When the outer cover of a valve drive is off, gears must stay out of reach and grease must stay in. This part guards them and carries the control board. Datum: output shaft axis, at the top of the upper gear plate; y runs towards the motor.

The plate is 116 x 218 mm, centred at y = 55. The lower plate's top is at z = -47. Between them a toothed sector sweeps 61.4 mm around the datum, from 0° to 216° (x is 0°, y is 90°), up to z = -30.5.

These rise through the part: bushes of 24 mm at (0, 0) and 20 mm at (-22.6, 69.4); a button turning within 15.1 mm at (35.4, 99.8); the 36 mm motor at (14.8, 63.1); 10.5 mm screw heads at (-49, -45), (34, -45) and (±49, 155).

M4 threads in the plate: (±45, 10) and (48, 135) for this part; (-48, 100), (44, 55) and (22, 148) shared with a lid above. The board has four holes, 40 x 66 mm apart, centred at (-13, 123), for 2.9 x 9.5 screws, and needs 8 mm below it.

Room: x ±66.5, y from -59. Flame-retardant, 24 V, up to 50 °C outside. 3,000 a year.

One moulding can be guard, grease shield and board carrier. PC-ABS V0 is flame-retardant and keeps its shape beside a warm motor.

It is an upturned tray with 2 mm walls. Its floor lies on the upper plate and its skirt hangs to z = -46, 1 mm above the lower plate, so fingers cannot reach the teeth. At the top it measures 131 x 226 mm, and 1° of draft widens it downwards. The wall clears the sweeping sector by about 2.6 mm.

Holes let the bushes, motor, button and screw heads through with 1.5 to 2.5 mm to spare across. Six 4.5 mm holes match the plate's M4 threads.

Four posts, 6.5 mm across, hold the board at z = 10, which gives 8 mm above the floor. Their 2.3 mm screw holes stop at 1.4 mm, so no screw can drop into the gears. The corners are rounded.

The model, in CadQuery:

```python
"""Inner case."""

from math import cos, radians, sin
import cadquery as cq

PLATE_Y = 55
PILLARS = [(-49, -45), (34, -45), (-49, 155), (49, 155)]
CASE_SCREWS, LID_SCREWS = [(-45, 10), (45, 10), (48, 135)], [(-48, 100), (44, 55), (22, 148)]
CASE_W, CASE_L, CASE_H, CASE_WALL, POST_H = 131, 226, 46, 2, 10
BOARD_AT = (-13, 123)
BOARD_HOLES = [(x, y) for y in (-33, 33) for x in (-20, 20)]
DRAFT = 1
PINION_TEETH = 13
WHEEL_TEETH = 60
MODULES, HEADINGS = (2, 1.25, 1, 1, 0.8, 0.6), (108, 100, 10, -35, -90, 200)
TOP_BUSH = (20, 24, 16, 28, 2)
LARGE_BUSH = (16, 20, 16, 24, 2)
WINGS = (14.5, 4)
MOTOR_D = 36


def polar(r, angle):
    return r * cos(radians(angle)), r * sin(radians(angle))


AXES = [(0, 0)]
for module, heading in zip(MODULES, HEADINGS):
    dx, dy = polar(module * (PINION_TEETH + WHEEL_TEETH) / 2, heading)
    AXES.append((AXES[-1][0] + dx, AXES[-1][1] + dy))
CASE_HOLES = [(TOP_BUSH[1] + 2, AXES[:1]), (LARGE_BUSH[1] + 2, AXES[1:2]), (WINGS[0] + 3, AXES[4:5]), (MOTOR_D + 2, AXES[6:]), (12, PILLARS),
              (4.5, CASE_SCREWS + LID_SCREWS)]


def oblong(width, length, radius):
    return cq.Sketch().rect(width, length).vertices().fillet(radius)


def tub(width, length, radius, top):
    """A rounded block from top down to the rim, widening by the draft."""
    return (
        cq.Workplane("YX", origin=(0, PLATE_Y, top))
        .placeSketch(oblong(length, width, radius))
        .extrude(top + CASE_H, taper=-DRAFT)
    )


case = tub(CASE_W, CASE_L, 10, CASE_WALL).faces(">Z").edges().fillet(3)
room = tub(CASE_W - 2 * CASE_WALL, CASE_L - 2 * CASE_WALL, 8, 0).faces(">Z").edges().fillet(1)
case = case.cut(room)

case = case.copyWorkplane(cq.Workplane("XY", origin=(0, 0, CASE_WALL)))
for d, places in CASE_HOLES:
    case = case.pushPoints(places).hole(d)

result = (
    case.copyWorkplane(cq.Workplane("XY", origin=(*BOARD_AT, CASE_WALL)))
    .pushPoints(BOARD_HOLES)
    .circle(6.5 / 2)
    .extrude(POST_H - CASE_WALL, taper=DRAFT)
    .copyWorkplane(cq.Workplane("XY", origin=(*BOARD_AT, POST_H)))
    .pushPoints(BOARD_HOLES)
    .hole(2.3, POST_H - 1.4)
)
```
